Pressing this key tells a motorised pipette to push off its tip. One sits on each side of the handle's front, for either thumb, and the two places are mirror images of each other. Heights are measured outward from the top of the switch's plunger.
- Switch: 2 N, 0.3 mm of stroke, plunger in the key's centre.
- Shell: the key moves in an oval sleeve, 13.5 x 7.1 mm at its inner end, which lies at height 1.3 mm. The sleeve narrows outward with 1.2° of draft. The key goes in from inside and must not fall out.
- Outer surface: about 8.5 mm high at the key's centre, falling away toward the side of the handle by 25 to 30°.
- The thumb should need no more than 4 N.
- The outside is wiped with 70% ethanol.
- 10,000 a year, two per pipette.

Because the two places are mirror images of each other, a key that is symmetrical along its length serves both, and one mould makes all 10,000. It is injection moulded in ABS.

The oval is 13.2 x 6.8 mm at its foot and has the sleeve's own draft, so the gap stays near 0.16 mm all the way up. An ear at each end stands out 1.2 mm. The ears are 1 mm thick and meet the sleeve's inner end after 0.3 mm, which keeps the key in.

The top is tilted 24° to follow the shell. Its centre is 9.4 mm high, nearly 1 mm proud, so the thumb finds it; the edge is rounded by 0.5 mm.

The key is hollow, with 1.1 mm sides and a 1.2 mm top, because a solid block this deep would sink on its visible face. A central stem, about 2 mm across at its end, carries the push straight to the plunger. It is a cross of two ribs, each 0.7 mm thick at the root, which is just under 60% of the top's 1.2 mm. A solid stem would be 2.1 mm thick there, and would itself leave a sink mark in the middle of the visible face.

The part in CadQuery (millimetres):

```python
"""Eject key."""

import math
import cadquery as cq

EJECT = (6.6, 3.4)
BOARD_H = 4
BOARD_T = 1
SWITCH_H = 1.9
EAR_T = 1
BOARD_TOP = BOARD_H + BOARD_T
KEY_H = BOARD_TOP + SWITCH_H


def oval(axes, grow, z0, z1, draft=1.2):
    """An elliptic prism with draft toward z1."""
    end = grow - math.radians(draft) * abs(z1 - z0)
    return (
        cq.Workplane("XY", origin=(0, 0, z0))
        .ellipse(axes[0] + grow, axes[1] + grow)
        .workplane(offset=z1 - z0)
        .ellipse(axes[0] + end, axes[1] + end)
        .loft(combine=True)
    )


def crown(height, tilt, radii, inset=0):
    """All that lies under a tilted parabolic dome, which is curved by two radii: along x and across."""
    along, across = radii
    near, middle, far = 4, 12, 26
    sector = 80
    # a sector of a round paraboloid, clear of its pole
    bowl = (
        cq.Workplane("YZ")
        .moveTo(near, -(near**2) / (2 * across))
        .bezier(
            [
                (near, -(near**2) / (2 * across)),
                ((near + far) / 2, -near * far / (2 * across)),
                (far, -(far**2) / (2 * across)),
            ]
        )
        .lineTo(far, -60)
        .lineTo(near, -60)
        .close()
        .revolve(sector, (0, 0, 0), (0, 1, 0))
        .rotate((0, 0, 0), (0, 0, 1), -sector / 2)
    )
    # stretched along x and sheared, so that its middle becomes the summit
    stretch = cq.Matrix(
        [
            [math.sqrt(along / across), 0, 0, 0],
            [0, 1, 0, -middle],
            [0, middle / across, 1, -(middle**2) / (2 * across)],
        ]
    )
    return (
        cq.Workplane(obj=bowl.val().transformGeometry(stretch))
        .translate((0, 0, -inset))
        .rotate((0, 0, 0), (1, 0, 0), tilt)
        .translate((0, 0, height))
    )


axes = EJECT
top = 16.3
tilt = -24
radii = (90, 10)
edge = 0.5

height = top - KEY_H

body = (
    oval(axes, 0, 0, 22)
    .intersect(crown(height, tilt, radii))
    .faces(">Z")
    .edges()
    .fillet(edge)
)
ears = cq.Workplane("XY").box(2 * axes[0] + 2.4, 2.6, EAR_T, centered=(True, True, False))
hollow = oval(axes, -1.1, -1, 22).intersect(crown(height, tilt, radii, 1.2))
# the stem is a cross of two ribs, 0.7 thick where they meet the top, against sink marks
rib = (
    cq.Workplane(cq.Plane(origin=(0, 0, 20), xDir=(1, 0, 0), normal=(0, 0, -1)))
    .rect(2.3, 0.9)
    .extrude(20, taper=0.5)
)
stem = rib.union(rib.rotate((0, 0, 0), (0, 0, 1), 90)).intersect(
    crown(height, tilt, radii, 0.6)
)

result = body.union(ears).cut(hollow).union(stem)
```
